This cover closes the service window in one side of a robot's cast elbow, against coolant and chips. The other side has its mirror image, over a motor that, with its mount, stands 19 mm proud of the seat.

Datum: elbow axis. X runs along the forearm, Z up, depth from the flat seat.

- Seat: X −45 to 131, Z 68 to 157. Its lower front corner has a 16 mm radius. Behind X −35 its top slopes down at 24°.
- Window: X −30 to 118, Z 79 to 140.
- In front, at X 131, a collar stands 17 mm proud.
- Just outside the seat's plane, the upper arm's rounded end turns about the elbow axis. It reaches up to Z 74, near X −9.
- Two M4 threads at X −20 and 81, Z 148.
- The sill below the window is 3 mm thick at four pockets, at X −15, 25, 65 and 103. Each is 6 mm deep behind it and reaches down to Z 75.
- A foam seal, 1.6 mm thick when free, lies on the seat. A steel ring at each screw holds the cover 1 mm off the seat.
- It comes off often, in the field.
- 1,500 a year.

The mirrored motor sets the depth: the shell bulges up to 27 mm and falls to about 18 mm at the front, near the collar's height. At X 0 its lower edge rises to Z 76, clear of the arm. At this volume a compound shape like this is injection moulded, in PC-ABS with a 2.5 mm wall.

Only the top edge gets screws. The sill is 11 mm high, less than a 16 mm screw boss, so four hooks hold the lower edge instead. Each is a drafted rib 1.6 mm thick at the rim. Its toe, 3.5 mm deep, reaches to Z 76 behind the 3 mm sill. The cover is tilted in, toes first, and two screws close it. The toes are undercuts and need a slide in the mould.

The screws sit in 12 mm wells with 3 mm floors and 4.5 mm holes. At Z 148 the rounded shoulder is already falling, and a closed well would leave only a sliver above it, 1.5 mm thick at the floor and running out within 5 mm. The wells therefore open upward as scallops.

The part in CadQuery (millimetres):

```python
"""Elbow cover right. The origin is on the elbow axis: x is the brief's X, y its Z, and z points outward from the cover's rim, 1 mm off the seat."""

import math
import cadquery as cq

DRAFT = math.tan(math.radians(1.2))
COVER_WALL, COVER_SEAT = 2.5, 3  # moulded wall, and the floor under a screw head
SHIM = 1
CLEAR = {3: 3.4, 4: 4.5, 5: 5.5, 6: 6.6, 8: 9}


HOOK_THICK = 1.6
ELBOW_TOP = 157
ELBOW_REAR = -45
COLLAR_X = 131
BULGE = [(-47, 70, 27), (-24, 74, 27), (0, 76, 27), (26, 73, 27), (54, 69, 27), (80, 69, 27), (97, 70, 26), (111, 72, 24), (122, 77, 21), (132, 86, 17)]  # x, lower edge, height
BULGE_FRONT, BULGE_SCREWS = COLLAR_X - 0.5, [(-20, 148), (81, 148)]
BULGE_HOOKS = ((-15, 25, 65, 103), 85.5, 80, 76, 3, 3.5)  # at, back, throat, tip, ledge, toe
ELBOW_BEVEL = (-35, 24)  # where the top falls away to the rear, and at what angle


def oblong(u0, u1, v0, v1, r):
    return [(u0 + r, v0 + r, r), (u1 - r, v0 + r, r), (u1 - r, v1 - r, r), (u0 + r, v1 - r, r)]


def band(workplane, circles, inset=0):
    """The wire of arcs and tangents laid anticlockwise round the circles."""
    normals = [math.atan2(b[1] - a[1], b[0] - a[0]) - math.acos((a[2] - b[2]) / math.dist(a[:2], b[:2])) for a, b in zip(circles, circles[1:] + circles[:1])]
    bends = []
    for k, (u, v, r) in enumerate(circles):
        start, sweep = normals[k - 1], (normals[k] - normals[k - 1]) % (2 * math.pi)
        bends.append([(u + (r - inset) * math.cos(start + f * sweep), v + (r - inset) * math.sin(start + f * sweep)) for f in (0, 0.5, 1)])
    outline = workplane.moveTo(*bends[0][0])
    for (_, middle, end), following in zip(bends, bends[1:] + bends[:1]):
        outline = outline.threePointArc(middle, end).lineTo(*following[0])
    return outline.wire().val()


def drafted(circles, parting, end, inset=0):
    """The outline drawn along z from its parting to its end, with draft."""
    wires = [band(cq.Workplane("XY", origin=(0, 0, z)), circles, inset + DRAFT * abs(z - parting)) for z in sorted((parting, end))]
    return cq.Workplane(obj=cq.Solid.makeLoft(wires, True))


def hook(hooks, u, top):
    """A drafted rib from the shell down past the rim, where its toe passes behind a ledge."""
    _, back, throat, tip, drop, toe = hooks
    ledge, way = -SHIM - drop, math.copysign(1, tip - back)
    sole, far = ledge - toe, tip + 12 * way
    mouth = [(tip, ledge - 0.6), (tip - way, ledge), (throat, ledge), (throat, 0)]  # from the ramp on the toe to the cover's rim
    corners = [(back, sole), (tip, sole), *mouth, (far, 0), (far, top), (back - way * DRAFT * (top - sole), top)]
    sides = [cq.Wire.makePolygon([cq.Vector(u + side * (HOOK_THICK + DRAFT * z) / 2, v, z) for v, z in corners], close=True) for side in (-1, 1)]
    return cq.Workplane(obj=cq.Solid.makeLoft(sides, True))


def moulded(outside, inside, screws, well, hooks, scallop, hole=CLEAR[4]):
    """A cover's shell, with a sunk boss for each M4 screw; a scallop opens the wells so far toward +y."""
    ribs = [hook(hooks, u, 62) for u in hooks[0]]
    room = inside
    for u, v in screws:
        room = room.cut(drafted([(u, v + out, well / 2 + 2 + 62 * DRAFT) for out in (0, scallop)], 62, -3))
    for rib in ribs:
        room = room.cut(rib)
    body = outside.cut(room)
    below_rim = cq.Workplane("XY", origin=(0, 0, -10)).box(400, 400, 20)
    for rib in ribs:
        body = body.union(rib.intersect(below_rim))
    for u, v in screws:
        body = body.cut(drafted([(u, v + out, well / 2 + 60 * DRAFT) for out in (0, scallop)], COVER_SEAT + 60, COVER_SEAT))
    holes = cq.Workplane("XY", origin=(0, 0, -1)).pushPoints(screws).circle(hole / 2).extrude(COVER_SEAT + 1)
    return body.cut(holes)


def bulge(wall=0):
    """The cover's body: a flat band between a slanted lower facet and a round shoulder."""
    top = ELBOW_TOP - 1
    wires = []
    for x, low, high in BULGE:
        circles = [(low + 12, -1.5, 12), (112, -60, 20), (top - 0.8 * high - 5 * (x < ELBOW_BEVEL[0]), -1.5, 0.8 * high), (120, high - 4, 4), (100, high - 4, 4)]
        wires.append(band(cq.Workplane("YZ", origin=(x, 0, 0)), circles, wall))
    body = cq.Workplane(obj=cq.Solid.makeLoft(wires, False))
    return body.intersect(drafted(oblong(ELBOW_REAR, BULGE_FRONT, 40, 180, 5), -1 if wall else 0, 40, inset=wall))


result = moulded(bulge(), bulge(COVER_WALL), BULGE_SCREWS, 12, BULGE_HOOKS, scallop=12)
```
